Under a flat bearing plate, this carriage turns the motion of a gear into the push on a breaker's toggle, 511 N if the toggle jams. Measured from the plate's underside and the shaft's axis, the gear has 24 mm outside radius and lies 0.5 to 4.5 mm down, driving a 4 mm thick rack, carried on one side, at 22 mm radius by 34.6 mm a quarter turn; the toggle, 8 x 14 mm in section, pivots 68.5 mm down, reaches 58 mm up from there, and leans 20° either way in use and 26° at most. Guides on both sides have rebates 95.5 mm long whose backs stand 35.3 mm from the axis, 6.6 mm high on the rack's side and 2.6 mm on the other, and must stop the carriage after 41.5 mm; it also carries a 3 mm interlock bar on its underside, and 3,000 are needed yearly.

The gear sits just under the plate and the toggle further down, so the slide is a channel that passes beneath the gear. It is 2 mm S235, laser-cut, bent and zinc plated with its rack.

Its floor grips the toggle 46.5 mm above the pivot. There the toggle moves 2 x 46.5 x tan 20° = 33.9 mm, which is close to the gear's 34.6 mm. The window is 10.2 mm long because the toggle at 26° takes 8 / cos 26° + 2 x tan 26° = 9.9 mm. With the toggle upright, a jam presses its edge with 511 / (14 x 2) = 18 MPa.

The channel's sides are 50 mm apart inside, 1 mm clear of the gear on each side. One flange lies 4 mm lower and carries the rack, so both sides run under the same plate. Two notches in that flange keep the rack's welds sunk.

A length of 54 mm leaves the 41.5 mm of travel. The off-centre rack then loads the guides with 511 x 22 / 54 = 208 N at each end.

The part in OpenSCAD (millimetres):

```openscad
// Slide.

$fn = 96;

SLIDE_HALF = 35;
PLAY = 0.3;
MODULE = 2;
TEETH = 22;
GEAR_T = 4;
PITCH_R = MODULE * TEETH / 2;
SLIDE_L = 54;
SLIDE_T = 2;
SLIDE_DROP = 23;
eps = 0.01;

high = -PLAY - SLIDE_T / 2;
low = SLIDE_T / 2 - SLIDE_DROP;
side = PITCH_R + 4;

function unit(v) = v / norm(v);
function normal(v) = [-v.y, v.x];

// Arc at corner b of the line a-b-c, bent at radius r and shifted by d to its left.
function bend(a, b, c, r, d) =
    let (u = unit(b - a), v = unit(c - b),
         turn = atan2(cross(u, v), u * v),
         s = sign(turn),
         centre = b - u * r * tan(abs(turn) / 2) + s * r * normal(u),
         start = atan2(u.y, u.x) + 90,
         steps = ceil($fn * abs(turn) / 360))
    [for (i = [0:steps])
        let (angle = start + turn * i / steps)
        centre + (d - s * r) * [cos(angle), sin(angle)]];

// One face of the folded sheet, at distance d to the left of its middle line.
function skin(path, r, d) =
    let (n = len(path) - 1)
    concat(
        [path[0] + d * normal(unit(path[1] - path[0]))],
        [for (i = [1:n - 1]) each bend(path[i - 1], path[i], path[i + 1], r, d)],
        [path[n] + d * normal(unit(path[n] - path[n - 1]))]
    );

// Section of a sheet that is folded along its middle line; the inside radius is t.
module folded(path, t) {
    left = skin(path, t + t / 2, t / 2);
    right = skin(path, t + t / 2, -t / 2);
    polygon(concat(left, [for (i = [len(right) - 1:-1:0]) right[i]]));
}

module rectangle_rounded(x, y, r) {
    offset(r = r)
        square([x - 2 * r, y - 2 * r], center = true);
}

difference() {
    rotate([90, 0, 90])
        linear_extrude(SLIDE_L, center = true)
            folded([[-SLIDE_HALF, high - GEAR_T], [-side, high - GEAR_T], [-side, low],
                    [side, low], [side, high], [SLIDE_HALF, high]], SLIDE_T);

    translate([0, 0, -SLIDE_DROP - eps])
        linear_extrude(SLIDE_DROP + 2 * eps) {
            rectangle_rounded(10.2, 18, 1);  // takes the toggle
            translate([13.5, 0])
                circle(3 / 2);
            for (x = [-SLIDE_L / 4, SLIDE_L / 4])
                translate([x, -SLIDE_HALF])
                    rectangle_rounded(12, 6, 1);  // the rack's welds lie sunk in these notches, away from its teeth
        }
}
```
